A servo motor hangs from this piece, which joins it to a reducer and holds the input shaft's bearing; z counts from the motor's face. The motor has a 60 mm square flange, a 50 mm pilot and four M4 screws on a 70 mm circle at 45°; the reducer's body starts at z 31.5, 61 mm outside, with a 54 mm socket 10.5 deep and four radial M4 screws at z 37.5, on the x and y axes; the bearing is 42 mm across, 12 wide, from z 21, kept by a DIN 472 circlip above. A clamp ring sweeps 42.4 mm from z 6.5 to 18.5, and its M5 screw, with an 8.5 mm head at x 12.5, z 12.5, must be tightened from the -y side with the motor in place; the motor's torque is 8 N m at most, low mass is wanted, and we build 400 a year.

Eight newton metres and a motor's weight are light work, so the adapter is 6061-T6. Spigot and bearing seat are turned in one chucking, which puts the input shaft on the reducer's axis. The flange is then milled to a 62 mm square with its corners turned to 81 mm.

The corners are 13.5 mm thick, enough for M4 threads 10 mm deep. Above them a cone runs in to the reducer's 61 mm.

The clamp ring turns in a 45 mm room, 1.3 mm clear of its screw's head. The room ends in a 2 mm shoulder with a 37 mm hole, on which the bearing rests. A groove above the bearing takes the circlip.

The access hole is 9 mm wide and lies in line with the M5 screw, so the whole screw can come out through it. The 54.01 mm spigot presses lightly into the body.

The model, in build123d:

```python
"""Motor adapter."""

import math
from build123d import *

PITCH = {2: 0.4, 2.5: 0.45, 3: 0.5, 4: 0.7, 5: 0.8}  # ISO 261 coarse threads
DRILL_POINT = 140
EDGE = 0.5
SMALL_EDGE = 0.3
MOUTH = 0.2  # chamfer at the motor screws' threads
SEAT = 0.01
BALL_OD = 42
BALL_W = 12
OUTER_SHOULDER_D = 37
SHOULDER_T = 2
BORE_GROOVE_D = 44.5
BORE_GROOVE_W = 1.85
BODY_D = 61
RADIAL_SCREW = 4
RADIAL_SCREW_L = 10
RADIAL_SCREWS = 4
RADIAL_FROM_END = 6
SPIGOT_D = 54
SPIGOT_L = 10
SQUARE, CORNER_D, CORNER_H, CONE_H, ADAPTER_H = 62, 81, 13.5, 20, 31.5
PILOT_D = 50
PILOT_DEPTH = 4.5
BOLT_PCD = 70
MOTOR_SCREW = 4
MOTOR_THREAD = 10
CLAMP_ROOM_D = 45
CLAMP_OFFSET = 12.5
Z_CLAMP = 12.5
ACCESS_D = 9
Z_INPUT_BEARING = 21
UP = (Align.CENTER, Align.CENTER, Align.MIN)


def around(pcd, angles):
    return [(pcd / 2 * math.cos(math.radians(a)), pcd / 2 * math.sin(math.radians(a))) for a in angles]


def evenly(count, start=0):
    return [start + 360 * k / count for k in range(count)]


def point_length(d):
    return d / 2 / math.tan(math.radians(DRILL_POINT / 2))


def drill_depth(d, thread):
    """Full-diameter depth of the core hole under a blind thread."""
    return thread + 1.6 * PITCH[d]


CORNER_HOLES = around(BOLT_PCD, evenly(4, 45))
RADIAL_ANGLES = evenly(RADIAL_SCREWS)
ADAPTER_TOP, ADAPTER_GROOVE, CLAMP_ROOM_H = ADAPTER_H + SPIGOT_L, Z_INPUT_BEARING + BALL_W, Z_INPUT_BEARING - SHOULDER_T
ADAPTER_OUTSIDE = [(CORNER_D, 0, EDGE), (CORNER_D, CORNER_H), (BODY_D, CONE_H), (BODY_D, ADAPTER_H, SMALL_EDGE), (SPIGOT_D + SEAT, ADAPTER_H), (SPIGOT_D + SEAT, ADAPTER_TOP, EDGE)]
ADAPTER_INSIDE = [(PILOT_D, 0, EDGE), (PILOT_D, PILOT_DEPTH), (CLAMP_ROOM_D, PILOT_DEPTH, EDGE), (CLAMP_ROOM_D, CLAMP_ROOM_H), (OUTER_SHOULDER_D, CLAMP_ROOM_H),
                  (OUTER_SHOULDER_D, Z_INPUT_BEARING), (BALL_OD, Z_INPUT_BEARING), (BALL_OD, ADAPTER_TOP, EDGE)]


def chamfered(corners):
    """The (radius, z) points of a closed contour, with its chamfers cut."""
    points = []
    for k, (d, z, *size) in enumerate(corners):
        if not size:
            points.append((d / 2, z))
            continue
        for other in (corners[k - 1], corners[(k + 1) % len(corners)]):
            dr, dz = (other[0] - d) / 2, other[1] - z
            share = size[0] / math.hypot(dr, dz)
            points.append((d / 2 + share * dr, z + share * dz))
    return points


def half_section(outside, inside=None):
    """The sketch that a turned piece is revolved from."""
    inside = inside or [(0, outside[0][1]), (0, outside[-1][1])]
    with BuildSketch(Plane.XZ) as sketch:
        Polygon(*chamfered([*outside, *inside[::-1]]), align=None)
    return sketch.sketch


def groove_section(bottom_d, rim_d, z, width):
    return half_section([(max(bottom_d, rim_d), z), (max(bottom_d, rim_d), z + width)], [(min(bottom_d, rim_d), z), (min(bottom_d, rim_d), z + width)])


def hole_cutter(*steps):
    """A blind hole down from z = 0: a chamfered mouth, (diameter, depth) steps and the drill's point."""
    contour, top = [(steps[0][0] + 2 * MOUTH, 0)], MOUTH
    for d, depth in steps:
        contour += [(d, -top), (d, -depth)]
        top = depth
    with BuildPart(mode=Mode.PRIVATE) as cutter:
        revolve(half_section(contour, [(0, 0), (0, -top - point_length(steps[-1][0]))]), Axis.Z)
    return cutter.part


def tapped(d, thread):
    return hole_cutter((d, thread), (d - PITCH[d], drill_depth(d, thread)))


def radial(angle, radius, z):
    """A place on a round face, with its z axis pointing outward."""
    return Rot(0, 0, angle) * Pos(radius, 0, z) * Rot(0, 90, 0)


with BuildPart() as adapter:
    revolve(half_section(ADAPTER_OUTSIDE, ADAPTER_INSIDE), Axis.Z)
    revolve(groove_section(BORE_GROOVE_D, OUTER_SHOULDER_D, ADAPTER_GROOVE, BORE_GROOVE_W), Axis.Z, mode=Mode.SUBTRACT)
    Box(SQUARE, SQUARE, ADAPTER_TOP, align=UP, mode=Mode.INTERSECT)
    with Locations(*[Location(at, (180, 0, 0)) for at in CORNER_HOLES]):
        add(tapped(MOTOR_SCREW, MOTOR_THREAD), mode=Mode.SUBTRACT)
    with Locations(*[radial(a, SPIGOT_D / 2, ADAPTER_H + RADIAL_FROM_END) for a in RADIAL_ANGLES]):
        Hole(RADIAL_SCREW / 2, RADIAL_SCREW_L)
    # A key reaches the clamp ring's screw through this hole.
    with Locations(Location((CLAMP_OFFSET, 0, Z_CLAMP), (90, 0, 0))):
        with Locations((0, 0, SQUARE / 2)):
            CounterSinkHole(ACCESS_D / 2, ACCESS_D / 2 + SMALL_EDGE, SQUARE / 2, counter_sink_angle=90)

result = adapter.part
```
